- The working body of an immersion poker, 60 mm across. It holds a spinning unbalance and shakes the concrete. Datum: its upper end face; depths go down.
- Ends: a cone above and a tip below, 226 mm apart between shoulders. Each has a 20 mm spigot: 3 mm of O-ring seat (47.5 x 2 ring), then M50 x 1.5 up to 16 mm.
- Bearings: two pairs of 47 mm outside diameter, 28 mm a pair, at depths of 30.3 to 58.3 and 177.7 to 205.7 mm. A 10 mm seal retainer of the same diameter sits above the upper pair.
- Unbalance: up to 40 mm across, inserted from one end.
- Load: 5.5 kN turning with the shaft at 200 Hz.
- Abrasive wet concrete outside. Weight matters, as it hangs on a boom.
- 120 a year.

Seen from the tube, the load runs round the bearing seats, so loose outer rings would creep. The seats are 46.98 mm and hold the rings by 0.02 mm of interference.

Each pair backs against a shoulder 6 mm thick, bored to 41.4 mm. That supports the outer rings and still lets the 40 mm unbalance through. Between the shoulders the bore opens to 50 mm over 107 mm, which saves about 0.5 kg and leaves a 5 mm wall.

Both mouths are alike: a chamfer for the O-ring, a plain land, the M50 x 1.5 thread and a relief, which leaves a wall of 4.65 mm.

Concrete grinds the outside, so the tube is 42CrMo4, induction hardened between the threads only; hard threads would be brittle under the shaking. It is turned from each end, and the bearing seats are ground after hardening.

CAD program (CadQuery, mm):

```python
"""Head tube. Z points up; its origin is the top of the cone, 48 mm above the tube's upper end face."""

import cadquery as cq

LEAD_IN = 0.5
HEAD_D = 60
CONE_L = 48
TUBE_L = 226
HEAD_THREAD = 50
NOSE_L = 20
RETAINER_L = 10
HEAD_BORE = 46.98
HEAD_ABUTMENT = 41.4
NOSE_GAP = 0.3
HEAD_BEARINGS = (-CONE_L - NOSE_L - NOSE_GAP - RETAINER_L - 28, -CONE_L - TUBE_L + NOSE_L + NOSE_GAP)  # lower faces of the two 6204 pairs
CHAMBER_D, CHAMBER = 50, (HEAD_BEARINGS[1] + 34, HEAD_BEARINGS[0] - 6)  # the tube is bored out round the weight, between the bearings' shoulders


def turned(profile):
    """A solid of revolution about z through the points (r, z)."""
    return cq.Workplane("XZ").polyline(profile).close().revolve(360, (0, 0, 0), (0, 1, 0))


TIP_SHOULDER = -CONE_L - TUBE_L


def mouth(z, way, seat):
    """One end of the head tube's bore: O-ring land, thread, relief and the bearings' seat."""
    r = HEAD_THREAD / 2
    steps = ((r + 0.85, 0), (r + 0.35, 0.8), (r + 0.35, 3), (r, 3), (r, 16), (r + 0.35, 16), (r + 0.35, 19), (HEAD_BORE / 2 + LEAD_IN, 19), (HEAD_BORE / 2, 19 + LEAD_IN))
    return [(q, z + way * d) for q, d in steps] + [(HEAD_BORE / 2, seat), (HEAD_ABUTMENT / 2, seat)]


HEAD_TUBE = [(HEAD_D / 2, TIP_SHOULDER), (HEAD_D / 2, -CONE_L), *mouth(-CONE_L, -1, HEAD_BEARINGS[0]),
             (HEAD_ABUTMENT / 2, CHAMBER[1]), (CHAMBER_D / 2, CHAMBER[1]), (CHAMBER_D / 2, CHAMBER[0]), (HEAD_ABUTMENT / 2, CHAMBER[0]), *mouth(TIP_SHOULDER, 1, HEAD_BEARINGS[1] + 28)[::-1]]

result = turned(HEAD_TUBE)
```
